- Carries a wire feeder behind the elbow of a welding robot.
- Elbow: an upright pad 88 mm wide and 60 mm high, with four M6 threads, 60 mm apart across and 28 mm in height.
- The feeder stands nose-up by 12°. Its wire line is 110 mm above its seat, and the outlet, 114 mm ahead of its middle, must end about 175 mm above the centre of the pad's threads.
- Feeder's foot: an insulating plate 156 × 76 mm, held by four M6 screws on 136 × 56 mm. Its cover is 200 mm long.
- A 34 mm hose comes up from below behind the feeder, through an M32 gland.
- The lower arm's stop lug swings past on the right, its end 59 mm from the middle of the pad.
- Load: 10 kg, centred about 100 mm above the seat, in any attitude as the elbow swings.
- Spatter, dust; 400 a year.

One bent sheet can be both shelf and bracket. I take 6 mm S235: M6 screws get six turns of thread in it, so the feeder is screwed down without nuts underneath.

The shelf is 284 mm long and 88 mm wide, or 112 mm over its ribs, which leaves 3 mm to the arm's lug. It folds down by 102° into the tab on the elbow, which gives the 12° tilt. The feeder's middle is 76 mm from the bend. The gland's 32.5 mm hole is at 252 mm, clear of the cover's rear end.

The weak section is the tab at its upper screws. In the worst attitude 100 N acts about 165 mm from there: 16.5 N m on (88 − 13.2) × 6² / 6 = 449 mm³ is 37 MPa. That leaves room for the elbow's accelerations. The side ribs stop 18 mm short of the bend to leave room for folding.

The ribs taper toward the rear, where the moment falls, and keep the long shelf from shaking. Laser and press brake need no special tools at this volume. The feeder's two front threads lie only 8 mm from the bend, where folding would pull their holes oval, so these two are drilled and tapped after folding. It is powder-coated.

The part in FreeCAD (millimetres):

```python
"""Feeder shelf, drawn level: x runs forward to the elbow, and the origin is in the middle of its underside, where the bend to the tab starts.
The elbow's upright pad therefore leans by 12 degrees here. SHELF_BACK, SHELF_UP and SHELF_FACE are measured from the elbow's axis, with the pad upright."""

import math
import FreeCAD as App
import Part
from FreeCAD import Vector


def corners(wide, high, x=0.0, y=0.0):
    return tuple((x + i * wide / 2, y + j * high / 2) for i, j in ((1, 1), (-1, 1), (-1, -1), (1, -1)))


LEAD = 0.5
CLEARANCE = {3: 3.4, 4: 4.5, 5: 5.5, 6: 6.6, 8: 9, 10: 11, 12: 13.5}

GLAND_THREAD = 32
SHELF_BACK, SHELF_THICK = 80, 6
SHELF_FACE = Vector(-SHELF_BACK, 0, 24)
# Screws: thread and places
SHELF_SCREWS = (6, corners(28, 60))
FEEDER_TILT, SHELF_UP, SHELF_LENGTH, SHELF_TAB, SHELF_RIB, SHELF_GLAND = 12, 77, 284, (88, 74), (36, 16), -252
FEEDER_AT = -76
INSULATOR_SCREWS = (6, corners(136, 56, FEEDER_AT))

thick = SHELF_THICK


def disc(d, x=0.0, y=0.0):
    return Part.makeCylinder(d / 2, thick, Vector(x, y, 0))


def tab(wide, long, corner, end=None):
    """A flange's panel: long at its start, end at its other side."""
    points = [Vector(0, 0, 0), Vector(wide, 0, 0), Vector(wide, end or long, 0), Vector(0, long, 0), Vector(0, 0, 0)]
    panel = Part.Face(Part.makePolygon(points)).extrude(Vector(0, 0, thick))
    # the upright edges away from the bend
    outer = [e for e in panel.Edges if abs(e.CenterOfMass.z - thick / 2) < 1e-6 and e.CenterOfMass.y > 1]
    return panel.makeFillet(corner, outer)


def fold(start, end, angle, radius, panel):
    """A downward bend and its flange.
    A flange hangs on the edge from start to end with the shelf on its right; its own x runs along that edge and y away from the bend."""
    wide = math.dist(start, end)
    turn = math.degrees(math.atan2(end[1] - start[1], end[0] - start[0]))
    edge = App.Placement(Vector(*start, 0), App.Rotation(Vector(0, 0, 1), turn))
    axis = Vector(0, 0, -radius)
    points = [Vector(0, 0, 0), Vector(0, 0, thick), Vector(wide, 0, thick), Vector(wide, 0, 0), Vector(0, 0, 0)]
    bend = Part.Face(Part.makePolygon(points)).revolve(axis, Vector(-1, 0, 0), abs(angle))
    # From the edge where a bend starts to the flange's own frame.
    past_bend = App.Placement(Vector(0, 0, 0), App.Rotation(Vector(1, 0, 0), angle), axis)
    flange = panel.transformed(past_bend.toMatrix())
    return bend.fuse(flange).transformed(edge.toMatrix())


# The shelf, with a rib on each side and the tab that is screwed to the elbow.
(wide, long), (deep, shallow) = SHELF_TAB, SHELF_RIB
y, rib = wide / 2, SHELF_LENGTH - 3 * SHELF_THICK
drop = SHELF_UP - SHELF_THICK * math.cos(math.radians(FEEDER_TILT)) - SHELF_FACE.z

m, at = SHELF_SCREWS
screwed = tab(wide, long, 2 * SHELF_THICK).cut([disc(CLEARANCE[m], y + v, drop + u) for u, v in at])

m, at = INSULATOR_SCREWS
holes = [disc(GLAND_THREAD + LEAD, SHELF_GLAND)] + [disc(m, u, v) for u, v in at]
shelf = Part.makeBox(SHELF_LENGTH, wide, thick, Vector(-SHELF_LENGTH, -y, 0)).cut(holes)

flanges = [
    fold((0, y), (0, -y), -90 - FEEDER_TILT, SHELF_THICK, screwed),
    fold((-SHELF_LENGTH, y), (rib - SHELF_LENGTH, y), -90, SHELF_THICK, tab(rib, shallow, 2 * SHELF_THICK, deep)),
    fold((rib - SHELF_LENGTH, -y), (-SHELF_LENGTH, -y), -90, SHELF_THICK, tab(rib, deep, 2 * SHELF_THICK, shallow)),
]

result = shelf.multiFuse(flanges).removeSplitter()
Part.show(result)
```
